Cooling water enters and leaves a laboratory oven through two hose connections at its rear. Design the connection; the same piece serves both.

Distances are from the inner face of the rear cover, positive outward.
- Hose: 9.5 mm bore, pushed on and pulled off by hand from outside.
- Cover: 0.8 mm painted steel with a round 15 mm hole. It must hold the connection against push and pull, and has to come off for service.
- Inside, a 316L tube of 10 mm outside diameter arrives square to the cover and ends at −8. Its bore is 7 mm at the inlet and 8 mm at the outlet. This joint is never opened and must not leak, as mains wiring is near. Tightening anything at the cover must not twist the tube.
- Water: 20 °C, 4 L/min, 42 kPa at the inlet.
- The second connection is 52 mm higher.
- 600 a year.

The piece is a bulkhead: a hose tail outside, a thread through the cover and a tube socket inside. It is 316L like the tube, so the two can be welded and water meets one metal only.

The hose tail is 9.5 mm with three ridges of 10.7 mm. Each rises gently from the free end and drops within 0.6 mm toward the cover, so the hose goes on more easily than it comes off.

A 22 mm hexagon bears on the cover's inside, and an M14 × 1 thread takes a nut outside. Together they hold push and pull, and with the nut off the cover lifts away. With the cover on, no spanner reaches the hexagon; it has only its friction on the cover to set against the nut's torque. Turning the piece from hexagon bar gives the hexagon without milling.

That friction is not enough. With a coefficient of 0.15 throughout, each newton of the nut's clamping force turns the piece with 0.16 + 0.15 × 6.7 / 0.87 = 1.3 N·mm through the thread, and the hexagon holds 0.15 × 9.3 = 1.4 N·mm; a thread only a little rougher than the cover would twist the tube. So the thread is 16 mm long, and two flats 12 mm apart are milled on its last 6 mm. A second spanner on them holds the piece from outside whenever the nut is turned. The nut must be a thin one, 7 mm high: it ends at 0.8 + 7 = 7.8 mm, and the flats begin at 10 mm. It passes over them when it comes off.

The socket is 10.1 mm wide and 8 mm deep, for a weld round its mouth. Through the 7 mm bore water runs at 66,700 / 38.5 = 1,730 mm/s, which costs little of the 42 kPa.

CAD program (FreeCAD, mm):

```python
"""Water barb."""

import math

import FreeCAD as App
import Part
from FreeCAD import Vector

RELIEF = 2
WATER_D = 10
BARB_D, BARB_L, BARB_RIDGES, BARB_HEX = 9.5, 44, (23, 30, 37), (22, 6)  # for 3/8 inch hose
BARB_THREAD, BARB_SCREWED, BARB_TAIL, BARB_SEAT, BARB_BORE = 14, 16, 16, 8, 7
BARB_FLATS = (12, 6)  # across and long, on the thread's end: a second spanner holds the piece here while the nut is turned


def turned(*points):
    """Revolves a profile of (radius, z) about z."""
    corners = [Vector(x, 0, z) for x, z in points]
    face = Part.Face(Part.makePolygon(corners + corners[:1]))
    return face.revolve(Vector(0, 0, 0), Vector(0, 0, 1), 360)


def screwed_end(d, pitch, shoulder, end):
    """Profile of a male thread, from the relief at its shoulder to the chamfer at its end."""
    step, root = pitch if end > shoulder else -pitch, d / 2 - 0.75 * pitch
    return [(root, shoulder), (root, shoulder + RELIEF * step), (d / 2, shoulder + RELIEF * step), (d / 2, end - 0.75 * step), (root, end)]


def hexagon(flats, z):
    radius = flats / 2 / math.cos(math.pi / 6)
    corners = [Vector(radius * math.cos(i * math.pi / 3), radius * math.sin(i * math.pi / 3), z) for i in range(6)]
    return Part.Face(Part.makePolygon(corners + corners[:1]))


r, tail, rise = BARB_D / 2, WATER_D / 2 + 1.5, 0.6
ridges = [point for z in BARB_RIDGES for point in ((r, z - rise), (r + rise, z))]

body = turned((0, -BARB_TAIL), (tail, -BARB_TAIL), (tail, 0), *screwed_end(BARB_THREAD, 1, 0, BARB_SCREWED), (r, BARB_SCREWED), *ridges, (r - 0.25, BARB_L), (0, BARB_L))
body = body.fuse(hexagon(BARB_HEX[0], -BARB_HEX[1]).extrude(Vector(0, 0, BARB_HEX[1])))
body = body.cut(Part.makeCylinder(BARB_BORE / 2, BARB_TAIL + BARB_L, Vector(0, 0, -BARB_TAIL)))
body = body.cut(Part.makeCylinder((WATER_D + 0.1) / 2, BARB_TAIL - BARB_SEAT, Vector(0, 0, -BARB_TAIL)))
for y in (BARB_FLATS[0] / 2, -BARB_FLATS[0] / 2 - BARB_THREAD):
    body = body.cut(Part.makeBox(BARB_THREAD, BARB_THREAD, BARB_FLATS[1], Vector(-BARB_THREAD / 2, y, BARB_SCREWED - BARB_FLATS[1])))

result = body.removeSplitter()
Part.show(result)
```
